Each of four hatches in a cart's skirt needs something to shut against and to latch behind. Distances are from the edge of the opening; "inward" means over the opening.

- Skirt and hatch are both 4 mm sheet, and must be flush when shut.
- The hatch's free edge stops 3 mm short of the opening's edge.
- The latch's bolt is 16 mm wide. Shot, it reaches to 3 mm inward of the edge, with its front 8.8 mm behind the skirt's outside.
- The latch's case comes to within 20 mm of the edge.
- Someone may kick the hatch: 500 N on this part.
- It must not stand out of the skirt's face. 80 a year.

One flat plate behind the skirt can do both jobs. Its front lies in the plane of the skirt's back, 4 mm in, so a 4 mm hatch resting on it is flush. If the plate is 4 mm thick as well, its back lies 8 mm in, and the bolt passes behind it with 0.8 mm to spare: enough to slide, with little rattle.

The plate is 42 mm wide. Of that, 12 mm reach over the opening. Hatch and bolt both overlap it by 9 mm, and 8 mm remain to the latch's case. The other 30 mm lie on the skirt for the weld.

A kick of 500 N acts 7.5 mm from the edge, which makes 3.8 N m. Over a height of 60 mm that gives 23 MPa. The height also leaves 22 mm above and below the bolt. The corners are rounded by 4 mm. It is laser cut from S235 and painted with the skirt.

The model, in CadQuery:

```python
"""Keeper. The hatch shuts against its front, and the latch's bolt shoots behind it.

The origin is the middle of the plate. The opening's edge lies at x = -9, with the opening toward -x; the front is z = 2."""

import cadquery as cq

SKIRT_T = 4
KEEPER = (42, 60, 12)

thickness = SKIRT_T

result = (
    cq.Workplane("XY")
    .box(KEEPER[0], KEEPER[1], thickness)
    .edges("|Z")
    .fillet(4)
)
```
